Two folding blades are carried between a pair of bars on top of a drone's motor. This job is the bar next to the motor. Datum: rotor axis, z = 0 on the motor's flat top, y toward the blades.

The motor has a 9 mm pilot, 5 high, and M3 threads at (±5.5, ±13); the screws come down through the upper bar. Each blade turns on an 8 mm pin at y = ±30, which is pressed in from below and has a head 11 x 0.9. The head may not stand on the motor. A blade's eye is 27 across and, with washers and play, needs 13 between the bars. The blades swing 94° either way from straight.

At 4,800 rpm each blade pulls outward with 3.5 kN, half of it on this bar. Thrust is 147 N, torque 5.2 N m. It works outdoors in spray. Make 6,000 a year.

The blades' pull governs: 1.75 kN along the bar. With a 22 mm width and a 4 mm base, the section at the 9 mm pilot hole is (22 − 9) × 4 = 52 mm², so 34 MPa. At the pins the sunk head leaves the same 52 mm². For 6061-T6 that is a wide margin, which suits a part that is loaded anew on every flight.

I mill it from bar, because pin and pilot holes have to be true to each other for balance, then anodise it against the spray.

Two posts, 13 mm high, stand on the base and set the gap for the blades. The four screws pass through them, so tightening clamps metal and never pinches an eye. Each post is 6 mm wide and ends 0.5 mm short of the eye. Below, 12 mm recesses 1 mm deep take the pin heads clear of the motor. The ends are rounded about the pins, to 82 mm overall.

CAD program (FreeCAD, mm):

```python
"""Lower bar."""

import FreeCAD as App
import Part
from FreeCAD import Vector

BLADE_PIVOT = 30
PILOT_D = 9
BAR_LENGTH = 82
BAR_W = 22
LOWER_BAR_T = 4
BAR_GAP = 13
BAR_SCREWS = [(sx * 5.5, sy * 13) for sx in (1, -1) for sy in (1, -1)]
BAR_POST_W = 6
BAR_HOLE = 3.4
PIN_D = 8
PIN_SEAT = (12, 1)


def slot(centres, width, height):
    """A slot-shaped block along x, centred on the origin, with its end arcs a distance of centres apart."""
    c, r = centres / 2, width / 2
    wire = Part.Wire([
        Part.LineSegment(Vector(-c, -r, 0), Vector(c, -r, 0)).toShape(),
        Part.Arc(Vector(c, -r, 0), Vector(c + r, 0, 0), Vector(c, r, 0)).toShape(),
        Part.LineSegment(Vector(c, r, 0), Vector(-c, r, 0)).toShape(),
        Part.Arc(Vector(-c, r, 0), Vector(-c - r, 0, 0), Vector(-c, -r, 0)).toShape(),
    ])
    return Part.Face(wire).extrude(Vector(0, 0, height))


bar = slot(BAR_LENGTH - BAR_W, BAR_W, LOWER_BAR_T).rotated(Vector(0, 0, 0), Vector(0, 0, 1), 90)

# the posts space the bars and stop the folding blades
post = slot(2 * BAR_SCREWS[0][0], BAR_POST_W, BAR_GAP)
posts = [post.translated(Vector(0, y, LOWER_BAR_T)) for y in (BAR_SCREWS[0][1], -BAR_SCREWS[0][1])]
bar = bar.multiFuse(posts).removeSplitter()

holes = [Part.makeCylinder(BAR_HOLE / 2, LOWER_BAR_T + BAR_GAP + 2, Vector(x, y, -1)) for x, y in BAR_SCREWS]
holes.append(Part.makeCylinder(PILOT_D / 2, LOWER_BAR_T + 2, Vector(0, 0, -1)))
for y in (BLADE_PIVOT, -BLADE_PIVOT):
    holes.append(Part.makeCylinder(PIN_D / 2, LOWER_BAR_T + 2, Vector(0, y, -1)))
    holes.append(Part.makeCylinder(PIN_SEAT[0] / 2, PIN_SEAT[1] + 1, Vector(0, y, -1)))
for hole in holes:
    bar = bar.cut(hole)

result = bar
Part.show(result)
```
